A cover is needed over the notch where a motor's leads leave its rim, to hold down a rubber block that stands 0.3 mm proud. It lies in a recess 31.4 mm wide, from 35.4 mm radius out to the 41.5 mm edge of the body and 2.6 mm deep, with two M2 threads, 3.9 mm deep, at 38.3 mm radius and 19° either side of the middle. The rotor passes 0.5 mm above the recess's rim with strong magnets in it; yearly need 1,200.

Nothing may rise above the rim, so the plate is 2 mm thick, which leaves 0.6 mm below it, and the screws are countersunk. Their 2.2 mm holes open to 4.1 mm for small-head M2 screws, and the cone takes only 0.95 mm of the thickness.

The magnets pass close by, and ordinary steel would be pulled at and heated by them. Stainless 304 is practically non-magnetic, and stiff enough to press the rubber down between two screws about 25 mm apart.

The outline is a piece of the rim's own ring, from 35.4 to 41.5 mm radius and 31 mm wide, so it drops into the recess with 0.2 mm at each end. Corners are rounded to 1 mm. It is a flat plate, so I have it cut by laser, countersunk in a jig and tumbled to take off the edges.

CAD program (build123d, mm):

```python
"""Lead clamp."""

import math
from build123d import *

BODY_D = 83
PAD_R = 35.4
CAN_SCREW_HOLE, CAN_SCREW_SINK = 2.2, 4.1
CLAMP_T = 2
CLAMP_W = 31
CLAMP_CORNER = 1
CLAMP_SCREW_R = 38.3
CLAMP_SCREW_ANGLE = 19


def polar(radius, angle, z=0):
    return Vector(radius * math.cos(math.radians(angle)), radius * math.sin(math.radians(angle)), z)


def clamp_outline():
    with BuildSketch() as outline:
        Circle(BODY_D / 2)
        Circle(PAD_R, mode=Mode.SUBTRACT)
        Rectangle(BODY_D, CLAMP_W, align=(Align.MIN, Align.CENTER), mode=Mode.INTERSECT)
        fillet([v for v in outline.vertices() if abs(v.Y) > 1], CLAMP_CORNER)
    return outline.sketch


with BuildPart() as clamp:
    extrude(clamp_outline(), amount=CLAMP_T)
    with Locations(*[polar(CLAMP_SCREW_R, side * CLAMP_SCREW_ANGLE, CLAMP_T) for side in (-1, 1)]):
        CounterSinkHole(CAN_SCREW_HOLE / 2, CAN_SCREW_SINK / 2, counter_sink_angle=90)

result = clamp.part
```
